- Holds a safety laser scanner on a robot's top plate and lets a fitter level its beam.
- Datum: the scanner's vertical axis at the plate's surface; y toward the robot's middle.
- Scanner: 0.5 kg, hanging down through the plate. Its body, 80 mm square, reaches from y -33 to y 47 and stays 2 mm above the plate. Its flat back is at y 47, with M5 threads at x ±22, z 30. Two cables, up to 5 mm thick, leave the back at x ±12, z 45.
- Top plate: M5 studs at (±18, 70) and (0, 100), standing 20.2 mm high.
- Adjustment: at least 2 mm up and down at each stud.
- Room: the deck is 73 mm above the plate.
- Floor joints shake it, and the setting must hold.
- 600 needed a year.

Three points define a plane, so each of the three studs gets a nut below the bracket and one above. The fitter sets the height with the lower nuts and locks it with the upper ones.

The bracket is an angle, laser cut from 3.04 mm aluminium 5052, which folds without cracking at a 4 mm inside radius. Its foot lies 7 mm above the plate. A 4.7 mm nut then leaves 2.3 mm to go down, and a 6.2 mm locknut on top leaves 4 mm to go up. The 5.5 mm holes let it tilt on the M5 studs.

The scanner touches the plate before the nuts run out, as its body lies 2 mm above it and reaches 103 mm beyond the pair of studs. By itself the pair can go down only 0.45 mm, and the single stud up only 0.58 mm, so the 2 mm at each stud is missed; 2 mm down brings the scanner onto the plate even if all three go together. The fitter must first raise all three by 2 mm. The beam can then dip 2.2° outward before the scanner touches, but the pair still goes down only 0.9 mm by itself.

The bracket can't make room by holding the scanner higher. The beam is 195 mm above the floor and must stay below 200 mm, or it passes over a person lying there, for whom the usual test body is 200 mm high. Lowering the pair by 2 mm drops the scanner's far edge by 2 × 133/30 = 8.9 mm, which would take 7 mm of lift and put the beam at 202 mm. The same limit lets the pair go up only 5 × 30/100 = 1.5 mm by itself, and only 0.9 mm once all three are raised and the beam is at 197 mm. Levelling shifts that height, so the fitter measures it at the end and keeps it below 200 mm. What the beam detects near the floor must be tested at the raised height, and so must whether it sees the aerial that then hangs 9 mm above it at the robot's next corner.

With these studs no bracket meets the need, so the lead engineer must choose: accept the smaller travel, or have the top plate's pair of studs moved to both sides of the scanner, at (±50, 0), with a new bracket that reaches them and holds the scanner 1 mm higher. Lowering that pair by 2 mm would drop the far edge by 2 × 133/100 = 2.7 mm, within the 3 mm below it, and raising it by 2 mm would put the beam at 195 + 1 + 2 = 198 mm. Until then the bracket suits the studs in the brief.

The upright is 64 mm wide and takes the scanner's two screws. It ends at z 38, below the cables. The foot runs to y 109 and narrows to 20 mm at its end, beyond the single stud.

CAD program (FreeCAD, mm):

```python
"""Scanner bracket. About the scanner's axis, on the top plate; three studs level it."""

import math

import FreeCAD as App
import Part
from FreeCAD import Vector

BRACKET_T = 3.04
CLEAR = {3: 3.4, 4: 4.5, 5: 5.5, 6: 6.6, 8: 9, 10: 11}  # ISO 273 medium
SCANNER_BACK = 47
SCANNER_SCREWS, SCANNER_FEET, LEVEL_H = [(-22, 30), (22, 30)], [(-18, 70), (18, 70), (0, 100)], 7  # each foot is set between two nuts


def folded(back, top, bottom, front, thickness, radius, x):
    """The section of a bent sheet, upright at the back and flat at the bottom; radius is the inside radius of its bend."""
    outer = radius + thickness
    cy, cz = back + outer, bottom + outer

    def line(a, b):
        return Part.LineSegment(Vector(x, *a), Vector(x, *b)).toShape()

    def bend(r, a, b):
        d = r * math.sqrt(0.5)
        return Part.Arc(Vector(x, *a), Vector(x, cy - d, cz - d), Vector(x, *b)).toShape()

    edges = [
        line((back, top), (back, cz)),
        bend(outer, (back, cz), (cy, bottom)),
        line((cy, bottom), (front, bottom)),
        line((front, bottom), (front, bottom + thickness)),
        line((front, bottom + thickness), (cy, bottom + thickness)),
        bend(radius, (cy, bottom + thickness), (back + thickness, cz)),
        line((back + thickness, cz), (back + thickness, top)),
        line((back + thickness, top), (back, top)),
    ]
    return Part.Face(Part.Wire(edges))


foot = SCANNER_FEET[2][1] + 9
bracket = folded(SCANNER_BACK, 38, LEVEL_H, foot, BRACKET_T, 4, -32).extrude(Vector(64, 0, 0))

cuts = []
for way in (-1, 1):
    corners = [(way * 32, foot - 30), (way * 32, foot), (way * 10, foot)]
    outline = Part.makePolygon([Vector(x, y, LEVEL_H) for x, y in corners + corners[:1]])
    cuts.append(Part.Face(outline).extrude(Vector(0, 0, BRACKET_T)))
for x, z in SCANNER_SCREWS:
    cuts.append(Part.makeCylinder(CLEAR[5] / 2, BRACKET_T, Vector(x, SCANNER_BACK, z), Vector(0, 1, 0)))
for x, y in SCANNER_FEET:
    cuts.append(Part.makeCylinder(CLEAR[5] / 2, BRACKET_T, Vector(x, y, LEVEL_H)))

result = bracket.cut(cuts).removeSplitter()
Part.show(result)
```
